A boxing toy carries a coloured armour plate on the right of its chest, beside the target that opponents punch. We need 100,000 a year.

Coordinates in mm: x from the centre plane (right is negative), y rearward, z up from the floor.

- It lies on a faceted shell. Above z 52 the shell's face runs through (x -10, y -24.2), (-20.6, -18.6) and (-22.5, -14). At z 36 the same corners lie at y -19.4, -17.4 and -14. Up to z 47 the shell also has a flat front at y -19.8, which stands ahead of the facets where they lie deeper.
- A round boss of the shell, 6.6 mm wide at x -24.2, z 62, reaches forward to y -15. The plate must end ahead of it.
- The shell has a 4.5 mm socket at x -13.4, z 55, with its floor at y -17.4. A 2 x 6 mm tapping screw comes through that floor from behind, its head seated at y -16.2.
- A 2 mm hole at x -18, z 59.5 is free for location.
- The target rocks within x ±7.5.
- A roll bar shuts above. Its underside is at z 63 at y -26.8 and at z 66.3 at y -21.4.
- It takes punches of about 1.2 N and an 850 mm drop.

The screw comes from behind, so the visible face stays free of heads. The piece is moulded in ABS and parts at its rear edge, with the draft running forward.

Its back copies the shell's facets with 0.05 mm of room. A 4.2 mm boss enters the socket down to its floor, so punches go into the shell there first, and into the facets once the plate gives by 0.05 mm, and not through the screw. Its 1.7 mm pilot is 5.4 mm deep, for the 4.8 mm of thread that passes the floor. A 1.9 mm peg in the second hole stops the plate from turning on its single screw.

The inner edge is drawn at x -8.2 at the parting. The draft brings it to x -8.36 at the shell's face, which leaves 0.86 mm to the rocking target. The top edge slopes up outward to follow the roll bar. A panel 0.9 mm deep is sunk into the front, and a tip reaches down beside the target to z 40.8.

The part in FreeCAD (millimetres):

```python
"""Right chest armour."""

import math
import FreeCAD as App
import Part
from FreeCAD import Vector


def rect(u0, u1, v0, v1):
    return [(u0, v0), (u1, v0), (u1, v1), (u0, v1)]


def across(*half):
    """A symmetric outline from its left half."""
    return [*half, *((-u, v) for u, v in reversed(half) if u)]


DRAFT = 1.0
FINE_DRAFT = 0.6
TAPER, FINE_TAPER = math.tan(math.radians(DRAFT)), math.tan(math.radians(FINE_DRAFT))
PILOT = 1.7
BOSS = 4.2
SOLE = 0.8
HIP_TOP = 47.0
LEG_SEAM = -10.5
BACK_Y = 30.0
TORSO_HALF = 22.8
TRUNK_PLAN = across((TORSO_HALF, -19.8), (TORSO_HALF, 29), (21.8, BACK_Y))
TRUNK = dict(plan=TRUNK_PLAN, front=rect(-30, 30, SOLE, HIP_TOP))
THIGH = dict(edge=0.6, front=[(19.2, 25), (33.6, 25), (33.2, 38.5), (29.5, 44.5), (24.5, HIP_TOP), (19.2, HIP_TOP)],
             side=[(-22.5, 25), (5.5, 25), (4, 39), (-1, HIP_TOP), (-18, HIP_TOP), (-23, 43.5)],
             plan=[(19.2, -21.5), (21, -24), (30, -23), (33.6, -17), (33.6, 2.5), (31, 5.5), (19.2, 5.5)])
BELLY = dict(z=[(36, across((10, -19.4), (20.6, -17.4), (22.5, -14), (22.5, 0))), (52, across((10, -24.2), (20.6, -18.6), (22.5, -14), (22.5, 0))),
                (80, across((10, -24.2), (20.6, -18.6), (22.5, -14), (22.5, 0)))])
CHEST_SCREW, CHEST_PEG, CHEST_BOSS_END = (13.4, 55.0), (18.0, 59.5), -17.4
CHEST_BACK = -15.3
CHEST = dict(edge=0.45, front=[(8.2, 52), (24.2, 54.5), (24.2, 66.2), (8.2, 62.4)],
             z=[(51, [(8.2, -26.2), (9.8, -26.9), (21, -20.8), (25.7, -14), (8.2, -14)]), (67, [(8.2, -27.6), (9.4, -28.4), (21.4, -21.8), (25.7, -14), (8.2, -14)])])
CHEST_TIP = dict(edge=0.35, z=[(40.8, [(9.6, -22.8), (10.8, -23.4), (14, -22.2), (14.6, CHEST_BACK), (9.6, CHEST_BACK)]), (54, [(8.3, -25.7), (9.9, -26.3), (16, -23.4), (17.5, CHEST_BACK), (8.3, CHEST_BACK)])])
CHEST_FLANK = dict(edge=0.3, z=[(47.4, [(13, -23.4), (20.6, -20.4), (24.3, -14), (13, -14)]), (56, [(13, -24.4), (20.6, -20.5), (24.4, -14), (13, -14)])])
CHEST_PANEL, CHEST_NOTCH = [(11.4, 50), (20.4, 50), (20.4, 61.2), (11.4, 58.4)], [(15.6, 46), (19, 46), (17.8, 48.6), (16.4, 50.2)]


def spot(axis, u, v, level):
    return Vector(*{"x": (level, u, v), "y": (u, level, v), "z": (u, v, level)}[axis])


def solid_of(loops):
    shell = Part.makeCompound([Part.Face(Part.makePolygon([*loop, loop[0]])) for loop in loops])
    shell.sewShape()
    return Part.Solid(shell)


def facets(planes):
    """The outline of each face of the convex body that the planes (normal, distance) bound."""
    found = []
    for normal, distance in planes:
        x_dir = normal.cross(Vector(0, 0, 1) if abs(normal.z) < 0.9 else Vector(1, 0, 0)).normalize()
        y_dir = normal.cross(x_dir)
        loop = [normal * distance + x_dir * u + y_dir * v for u, v in rect(-400, 400, -400, 400)]
        for other, limit in planes:
            gaps, kept = [p.dot(other) - limit for p in loop], []
            for p, q, g, h in zip(loop, loop[1:] + loop[:1], gaps, gaps[1:] + gaps[:1]):
                if g < 1e-7:
                    kept.append(p)
                if min(g, h) < -1e-7 and max(g, h) > 1e-7:
                    kept.append(p + (q - p) * (g / (g - h)))
            loop = kept
        loop = [p for p, q in zip(loop, loop[1:] + loop[:1]) if (q - p).Length > 1e-5]
        if len(loop) > 2 and not any(normal.dot(n) > 1 - 1e-10 for n, _, _ in found):
            found.append((normal, distance, loop))
    return found


def block(form, parting, wall=0.0):
    """A faceted body: what its front, side and plan outlines and its sections along x, y or z have in common.
    Its edges are broken by form["edge"], and it is drafted both ways from the parting. With wall: the room inside."""
    stacks = [(axis, [(0, form[view]), (1, form[view])]) for view, axis in (("side", "x"), ("front", "y"), ("plan", "z")) if view in form]
    planes = []
    for axis, rows in stacks + [(axis, form[axis]) for axis in "xyz" if axis in form]:
        for (a, low), (b, high) in zip(rows, rows[1:]):
            middle = spot(axis, *(sum(c) / len(low) for c in zip(*low)), a)
            for k in range(len(low)):
                p, q, r, s = (spot(axis, *line[i], level) for line, level in ((low, a), (high, b)) for i in (k - 1, k))
                normal = (q - p + s - r).cross(r + s - p - q).normalize()
                normal = normal * math.copysign(1, normal.dot(p - middle))
                planes.append((normal, normal.dot(p + q + r + s) / 4))
    planes += [(spot(axis, 0, 0, way), way * form[axis][end][0]) for axis in "xyz" if axis in form for way, end in ((-1, 0), (1, -1))]
    if "edge" in form and not wall:
        faces = facets(planes)
        for k, (n, d, loop) in enumerate(faces):
            for m, e, _ in faces[:k]:
                if n.dot(m) < 0.85 and sum(abs(p.dot(m) - e) < 1e-5 for p in loop) > 1:
                    mitre = n + m
                    length = mitre.Length
                    planes.append((mitre * (1 / length), (d + e) / length - form["edge"] * math.sqrt((1 - n.dot(m)) / 2)))
    drafted = []
    for normal, distance in planes:
        if abs(normal.y) > TAPER:
            drafted.append((normal, distance - wall))
            continue
        for way in (-1, 1):
            lean = Vector(normal.x, way * TAPER, normal.z)
            length = lean.Length
            drafted.append((lean * (1 / length), (distance - wall + (way * TAPER - normal.y) * parting) / length))
    return solid_of([loop for _, _, loop in facets(drafted)])


def inset(outline, by):
    """The outline with every side moved inward."""
    sides = list(zip(outline, outline[1:] + outline[:1]))
    turn = math.copysign(1, sum(p[0] * q[1] - p[1] * q[0] for p, q in sides))
    inward = [(turn * (p[1] - q[1]) / math.dist(p, q), turn * (q[0] - p[0]) / math.dist(p, q)) for p, q in sides]
    return [tuple(c + by * (a + b) / (1 + n[0] * m[0] + n[1] * m[1]) for c, a, b in zip(p, n, m))
            for p, n, m in zip(outline, inward[-1:] + inward, inward)]


def prism(outline, root, tip, draft=FINE_DRAFT):
    """A rib, pad or pocket: the outline at its root, narrowing by the draft toward its tip."""
    a = [Vector(u, root, v) for u, v in outline]
    b = [Vector(u, tip, v) for u, v in inset(outline, abs(tip - root) * math.tan(math.radians(draft)))]
    return solid_of([a, b, *([a[k - 1], a[k], b[k], b[k - 1]] for k in range(len(a)))])


def peg(at, d, root, tip):
    """A boss, pin or cored hole: d at its root, narrowing by the draft toward its tip."""
    length = tip - root
    return Part.makeCone(d / 2, d / 2 - length * FINE_TAPER, length, Vector(at[0], root, at[1]), Vector(0, 1, 0))


def pilot(at, mouth, end, d=PILOT):
    """A cored hole for a tapping screw, with a lead-in."""
    depth, inward = mouth - end, Vector(0, -1, 0)
    lead_in = Part.makeCone(d / 2 + 0.25, d / 2, 0.3, Vector(at[0], mouth, at[1]), inward)
    core = Part.makeCone(d / 2, d / 2 - depth * FINE_TAPER, depth - 0.3, Vector(at[0], mouth - 0.3, at[1]), inward)
    return lead_in.fuse(core)


def panel(outline, start, end, form, depth, parting):
    """A shallow recess that follows a block's face."""
    return prism(outline, start, end, 0).cut(block(form, parting).translated(Vector(0, depth, 0)))


def chest_pilot():
    return pilot(CHEST_SCREW, CHEST_BOSS_END, -22.8)


def chest_seat():
    return [block(BELLY, LEG_SEAM, -0.05), block(TRUNK, LEG_SEAM, -0.1), block(THIGH, LEG_SEAM, -0.1)]


def make_left_chest():
    part = block(CHEST, CHEST_BACK)
    part = part.cut(panel(CHEST_PANEL, -30, -17, CHEST, 0.9, CHEST_BACK)).removeSplitter()

    flank = block(CHEST_FLANK, CHEST_BACK).cut(prism(CHEST_NOTCH, -26, -13))
    part = part.multiFuse([block(CHEST_TIP, CHEST_BACK), flank]).removeSplitter()

    behind = Part.makeBox(30, -CHEST_BACK, 99, Vector(0, CHEST_BACK, 0))
    for tool in [*chest_seat(), behind]:
        part = part.cut(tool)
    part = part.removeSplitter()

    room = block(BELLY, LEG_SEAM, -0.3)
    boss = peg(CHEST_SCREW, BOSS, -24, CHEST_BOSS_END).common(room)
    pin = peg(CHEST_PEG, 1.9, -21.2, -18).common(room)
    part = part.multiFuse([boss, pin]).removeSplitter()
    return part.cut(chest_pilot()).removeSplitter()


left = make_left_chest()

result = left.mirror(Vector(0, 0, 0), Vector(1, 0, 0))
Part.show(result)
```
